- Last wheel of a robot's shoulder drive; it turns the upper arm.
- Datum: shoulder axis, with z = 0 at the arm plate's inner face.
- Drive: 6.35 mm roller chain (3.3 mm rollers, 3.18 mm inner width, plates 6 mm high), mid-plane at z = 5.2, from a 9-tooth pinion. The reduction is 8:1.
- Bearing: a flanged bush, 12.7 mm outside (sold 0.03 mm oversize, to be pressed into a 12.7 mm bore) and 6.35 mm long. Its 1.6 mm flange lies between wheel and arm plate.
- Output: a 6 mm pin into the arm plate, at 63.5 mm radius.
- A switch cam is screwed on (M3) at the same radius, a quarter turn clockwise from the pin, seen from the arm plate.
- Peak loads: 339 N in the chain, 365 N at the pin, up to 704 N together at the bush.
- Room: z below 10 mm, radius below 85 mm. Within 10 mm of the axis it ends at z = 6.6, where two shims lie against the wheel.
- Students should see through it. 300 a year.

Eight to one on nine teeth makes 72 teeth, with a pitch radius of 72.8 mm. The chain's outer edge then runs at about 76 mm, inside the room given.

I start from a laser-cut 5 mm 6061 blank. Rim, teeth and bore are milled in one set-up, so the teeth run true to the bush. The teeth are 2.8 mm wide to enter the chain. Beyond 68.6 mm radius the plate is thinned to that width from one face, which clears the chain's plates by 1.2 mm.

Windows between 25 and 63 mm radius leave eight spokes, 6.5 mm wide, so the drive behind stays visible. If a single spoke took the whole 704 N along its length, it would see 22 MPa. The drive pin's hole leaves only 1.3 mm of wall to the window on each side; there the same load gives about 52 MPa, still far below the 240 MPa at which 6061-T6 yields.

The drive pin's hole and the cam's M3 thread both sit where a spoke meets the rim, so neither falls at a window. The pin's hole is reamed to 5.97 mm for a press fit.

The model, in build123d:

```python
"""Shoulder wheel.

z = 0 is the face away from the arm plate (the brief's z = 6.6), and z runs toward that plate. The drive pin lies on +x.
"""

import math
from collections import namedtuple
from build123d import *

INCH = 25.4
PLATE_T = 5
TIGHT = 0.03  # of the drive pin in its hole; the bush is sold that much oversize, so its bore is nominal
EDGE = 0.3
LEAD_IN = 0.4
PITCH = {2: 0.4, 3: 0.5, 4: 0.7, 5: 0.8}
Bush = namedtuple("Bush", "bore outside length flange collar")
JOINT_BUSH = Bush(*(INCH * size for size in (3 / 8, 1 / 2, 1 / 4, 11 / 16, 1 / 16)))  # stock inch size
Chain = namedtuple("Chain", "pitch roller inner plate height width tooth")
COARSE = Chain(6.35, 3.3, 3.18, 0.76, 6, 7.9, 2.8)  # ANSI 25; it may carry 730 N
WHEEL_TEETH = 72
SPOKES, SPOKE_W, WHEEL_RIM, WHEEL_BOSS, WINDOW_CORNER = 8, 6.5, 63, 25, 3
DRIVE_RADIUS = 63.5
SHOULDER_BUTTON = 270  # the switch cam's angle from the drive pin
DRIVE_PIN_D = 6
PIN_PLAY = 0.05


def polar(r, angle):
    return Vector(r * math.cos(math.radians(angle)), r * math.sin(math.radians(angle)))


def bearing(v):
    return math.degrees(math.atan2(v.Y, v.X))


def pitch_radius(chain, teeth):
    return chain.pitch / 2 / math.sin(math.pi / teeth)


def tip_radius(chain, teeth):
    return round(pitch_radius(chain, teeth) + (chain.pitch * (1 - 1.6 / teeth) - chain.roller) / 2 + 0.2, 1)


def rim_radius(chain, teeth):
    """Outside this a sprocket is as thin as its teeth, to clear the chain's plates."""
    return round(pitch_radius(chain, teeth) - chain.height / 2 - 1.2, 1)


def tooth_gap(chain, teeth):
    """The gap on +x, after ISO 606: where the seat ends, where the flank ends, and the radii of seat and flank."""
    seat, flank, half = 0.505 * chain.roller + 0.06, 0.12 * chain.roller * (teeth + 2), 65 - 45 / teeth
    middle, tip = Vector(pitch_radius(chain, teeth), 0), tip_radius(chain, teeth)
    centre = middle + polar(seat + flank, 180 - half)
    turn = math.degrees(math.acos((centre.length**2 + tip**2 - flank**2) / (2 * centre.length * tip)))
    return middle + polar(seat, 180 - half), polar(tip, bearing(centre) - turn), seat, flank


Z = Vector(0, 0, 1)
UP = (Align.CENTER, Align.CENTER, Align.MIN)
Bore = namedtuple("Bore", "kind d at along depth through mouth")


def holes(kind, d, spots, top, mouth=None):
    """Drilled, reamed or tapped holes down through a plate that lies between z = 0 and top."""
    mouth = mouth or (d + 2 * LEAD_IN if kind == "ream" else 0)
    return [Bore(kind, d, Vector(*tuple(p)[:2], top), -Z, top, True, mouth) for p in spots]


def dowel_holes(d, spots, top, pressed=False):
    """A dowel is pressed into one piece and slips into the next."""
    return holes("ream", d - TIGHT if pressed else d + PIN_PLAY, spots, top, d + 2 * EDGE)


def tap_drill(bore):
    """Diameter and full depth of the hole under a thread."""
    return bore.d - PITCH[bore.d], bore.depth + 3 * PITCH[bore.d]


def cut(bores):
    """Sinks these holes into the piece that is being built."""
    for b in bores:
        with Locations(Plane(b.at, z_dir=b.along)):
            Cylinder(b.d / 2, b.depth, align=UP, mode=Mode.SUBTRACT)
            if not b.through:
                core, depth = tap_drill(b) if b.kind == "tap" else (b.d, b.depth)
                Cylinder(core / 2, depth, align=UP, mode=Mode.SUBTRACT)
                with Locations((0, 0, depth)):
                    Cone(core / 2, 0, 0.3 * core, align=UP, mode=Mode.SUBTRACT)
            if b.mouth:
                Cone(b.mouth / 2, b.d / 2, (b.mouth - b.d) / 2, align=UP, mode=Mode.SUBTRACT)


def sprocket_outline(chain, teeth):
    end, tip, seat, flank = tooth_gap(chain, teeth)
    across, step = (lambda p: Vector(p.X, -p.Y)), 360 / teeth
    with BuildLine() as pitch:
        RadiusArc(across(tip), across(end), -flank)
        RadiusArc(across(end), end, seat)
        RadiusArc(end, tip, -flank)
        RadiusArc(tip, across(tip).rotate(Axis.Z, step), -tip.length)
    return Face(Wire([e.rotate(Axis.Z, k * step) for k in range(teeth) for e in pitch.edges()]))


SHOULDER_WHEEL_HOLES = holes("ream", JOINT_BUSH.outside, [(0, 0)], PLATE_T) + dowel_holes(DRIVE_PIN_D, [(DRIVE_RADIUS, 0)], PLATE_T, pressed=True) + holes("tap", 3, [polar(DRIVE_RADIUS, SHOULDER_BUTTON)], PLATE_T)


def spoke_windows():
    with BuildSketch() as windows:
        Circle(WHEEL_RIM)
        Circle(WHEEL_BOSS, mode=Mode.SUBTRACT)
        with PolarLocations(0, SPOKES):
            Rectangle(WHEEL_RIM + 1, SPOKE_W, align=(Align.MIN, Align.CENTER), mode=Mode.SUBTRACT)
        fillet(windows.vertices(), WINDOW_CORNER)
    return windows.sketch


chain = COARSE
teeth = WHEEL_TEETH
bores = SHOULDER_WHEEL_HOLES
windows = spoke_windows()

with BuildPart() as piece:
    Cylinder(rim_radius(chain, teeth), PLATE_T, align=UP)
    if windows:
        extrude(windows, amount=PLATE_T, mode=Mode.SUBTRACT)
    cut(bores)
    with BuildSketch():
        add(sprocket_outline(chain, teeth))
        Circle(rim_radius(chain, teeth), mode=Mode.SUBTRACT)
    extrude(amount=chain.tooth)

result = piece.part
```
